- A removable wrap for the bare neck near the outer end of a robot leg's shaft.
- The neck is 15.6 mm in diameter and 4.5 mm long. It lies between the shaft's 16.45 mm shoulder and a screwed-on spacer 16 mm across.
- It goes on over the spacer, which is already tight; a foot 25.4 mm across follows.
- It must not keep the spacer from seating on the shaft's end.
- It carries no working load, but has to stay put when the leg stops hard.
- Indoors, dry, with dust. 24 pieces yearly.

Something that passes a 16 mm spacer and then holds on a 15.6 mm neck has to spring open, so this is a short open coil of 1 mm stainless wire. It is wound to a 15.4 mm bore, 0.2 under the neck, and so grips without glue or a fastener. To go on, it opens by only 0.6 mm.

Two and a half turns at 1.2 mm pitch make it 4 mm long. That leaves 0.5 mm of the neck free, so the spacer still lands on the shaft and not on the wire. Stainless 304 needs no coating that the fitting would scrape off. The wire must be drawn spring-hard: opening the coil by 0.6 mm bends it to about 410 MPa, and soft 304, which yields at about 210 MPa, would stay partly open and lose most of its grip.

The part in build123d (millimetres):

```python
"""Shaft coil."""

from build123d import *

NECK_D = 15.6
COIL_WIRE, COIL_PITCH, COIL_TURNS = 1, 1.2, 2.5
COIL_TIGHT = 0.2  # it is wound smaller than the neck, and grips it
COIL_R = (NECK_D - COIL_TIGHT + COIL_WIRE) / 2

with BuildPart() as coil:
    with BuildLine():
        path = Helix(COIL_PITCH, COIL_PITCH / 4, COIL_R, center=(0, 0, COIL_WIRE / 2))
    with BuildSketch(Plane(path @ 0, z_dir=path % 0)):
        Circle(COIL_WIRE / 2)
    quarter = sweep(is_frenet=True)
    with Locations(*[Pos(0, 0, k * COIL_PITCH / 4) * Rot(0, 0, 90 * k) for k in range(1, round(4 * COIL_TURNS))]):
        add(quarter)

result = coil.part
```
